Under a drone's two forward rails, 100 mm apart, this part carries a turning arm that tilts it with up to 5 N m at twice gravity. Measured from the arm's upright axis, it is bolted up against four rail clamps 56 mm fore and aft, each with two M3 screws 24 mm apart across the rail. Its underside is the upper stop for a 63.5 mm bearing ring, held in a housing below by four M3 screws in a rectangle 48 mm along the rails and 56 mm across; the same screws hold the servo's feet on top. The hub's 54 mm flange turns in the first 2.5 mm above that underside, a 4 mm power lead must be tied down at the rear edge, and one piece a year is needed, for indoor use.

The part is a flat bridge between rails and bearing, so it is routed from 3 mm phenolic laminate, 132 x 140 mm. At 3 mm the hub's 2.5 mm flange stays within the thickness.

The central hole is 60 mm. It clears the flange by 3 mm all round and still covers 1.75 mm of the bearing's outer ring, which is what clamps it.

The clamps fore and aft react to 5 N m with 5 / 0.112 = 45 N, which bends the middle with 2.5 N m. There the hole and two side windows leave 48 mm of width, so the stress is 2,500 / 72 mm³ = 35 MPa, before counting the metal housing bolted beneath.

Two 84 x 16 mm windows under the rails and two of 14 x 50 mm fore and aft save weight. The last two leave 6 mm bars at the ends, and a cable tie fits round one of them for the lead.

The model, in CadQuery:

```python
"""Platform."""

import cadquery as cq

CLEAR = {2: 2.2, 2.5: 2.7, 3: 3.4}
THICK_PLATE = 3
CLAMP_BOLTS = 24
RAIL_Y = 50
PLATFORM, PLATFORM_CLAMP_X, PLATFORM_BAR = (132, 140), 56, 6
RING_COVER = 60
HOUSING_GRID = (48, 56)


def grid(x, y):
    return [(sx * x / 2, sy * y / 2) for sx in (1, -1) for sy in (1, -1)]


def rail_bolts(*xs):
    return [(x, side * RAIL_Y + y) for x in xs for side in (1, -1) for y in (CLAMP_BOLTS / 2, -CLAMP_BOLTS / 2)]


def window(length, width, radius):
    return cq.Sketch().rect(length, width).vertices().fillet(radius)


platform = (
    cq.Workplane("XY")
    .box(*PLATFORM, THICK_PLATE, centered=(True, True, False))
    .edges("|Z")
    .fillet(6)
)
platform = (
    platform.pushPoints([(0, 0)])
    .circle(RING_COVER / 2)
    .cutBlind(THICK_PLATE)
)
platform = (
    platform.pushPoints(rail_bolts(PLATFORM_CLAMP_X, -PLATFORM_CLAMP_X) + grid(*HOUSING_GRID))
    .circle(CLEAR[3] / 2)
    .cutBlind(THICK_PLATE)
)
platform = (
    platform.pushPoints([(0, 55), (0, -55)])
    .placeSketch(window(84, 16, 6))
    .cutBlind(THICK_PLATE)
)
platform = (
    platform.pushPoints([(side * (PLATFORM[0] / 2 - PLATFORM_BAR - 7), 0) for side in (1, -1)])
    .placeSketch(window(14, 50, 6))
    .cutBlind(THICK_PLATE)
)

result = platform
```
